We need a conductor from the outside of a wound electrode to the floor of the steel can round it. It carries 3 A continuously in lithium electrolyte, at the negative potential.

Measure from the can's axis and the inner face of its floor. The electrode's outer face is copper foil at radius 8.52, from 0.8 to 55.3 mm up, with a bare patch for the joint. The can's bore is 17.5 and its inside corner has a 0.35 radius. The joint to the floor is a spot weld on the axis, made by a 2 mm electrode that comes down the roll's 3.4 mm core. A film insulator lies between your part and the roll. All height used under the roll is lost to capacity, so keep it low. Quantity: 5 million a year.

Nickel does not alloy with lithium, and it welds to both copper foil and steel. The tab is sheared from ribbon 3 mm wide and 0.1 thick and bent once into an L. Its 0.3 mm² carries 10 A/mm², which the can helps to cool, and it takes only 0.1 mm of height under the roll.

The upright leg reaches 45 mm above the floor, so it overlaps the foil for 44 mm and collects current over most of its height. Its middle sits flush with the electrode's outer face at radius 8.52. Its flat edges reach radius 8.65, still inside the 8.75 of the bore.

The foot runs across the floor and 1.8 mm past the axis. It therefore crosses the whole 3.4 core, and its 3 mm width leaves 0.5 on each side of the welding electrode. The bend is 0.25 inside, two and a half thicknesses, and so 0.35 outside, which clears the can's rounded corner.

CAD program (FreeCAD, mm):

```python
"""Negative tab."""

import math

import FreeCAD as App
import Part
from FreeCAD import Vector

STRIP_W, STRIP_T, STRIP_BEND = 3, 0.1, 0.3  # tabs and links
CATHODE_T, ANODE_T, SEPARATOR_T = 0.16, 0.17, 0.016
FOIL_T = 0.015
HALF_TURNS = 37
TAB_LAP = 45
CORE_D = 3.6
PITCH = CATHODE_T + ANODE_T + 2 * SEPARATOR_T
FIRST_R = CORE_D / 2 + FOIL_T
ROLL_R = FIRST_R + (HALF_TURNS - 1) * PITCH / 2 + SEPARATOR_T + ANODE_T
HALF = STRIP_T / 2
NEGATIVE_TAB = [(ROLL_R - HALF, TAB_LAP), (ROLL_R - HALF, HALF), (-CORE_D / 2, HALF)]


def sheet_section(line, thickness, bend):
    """Section of a formed sheet about its middle line."""
    (x, top), (_, z), (end, _) = line
    half = thickness / 2
    cx, cz = x - bend, z + bend  # centre of the bend

    def bend_arc(radius):
        d = radius * math.sqrt(0.5)
        return Part.Arc(
            Vector(cx, 0, cz - radius),
            Vector(cx + d, 0, cz - d),
            Vector(cx + radius, 0, cz),
        ).toShape()

    outer = [
        Part.makeLine(Vector(end, 0, z - half), Vector(cx, 0, z - half)),
        bend_arc(bend + half),
        Part.makeLine(Vector(x + half, 0, cz), Vector(x + half, 0, top)),
    ]
    inner = [
        Part.makeLine(Vector(x - half, 0, top), Vector(x - half, 0, cz)),
        bend_arc(bend - half),
        Part.makeLine(Vector(cx, 0, z + half), Vector(end, 0, z + half)),
    ]
    top_end = Part.makeLine(Vector(x + half, 0, top), Vector(x - half, 0, top))
    flat_end = Part.makeLine(Vector(end, 0, z + half), Vector(end, 0, z - half))
    return Part.Face(Part.Wire(outer + [top_end] + inner + [flat_end]))


line = NEGATIVE_TAB
width = STRIP_W
thickness = STRIP_T

section = sheet_section(line, thickness, STRIP_BEND)
bent = section.translated(Vector(0, -width / 2, 0)).extrude(Vector(0, width, 0))

result = bent
Part.show(result)
```
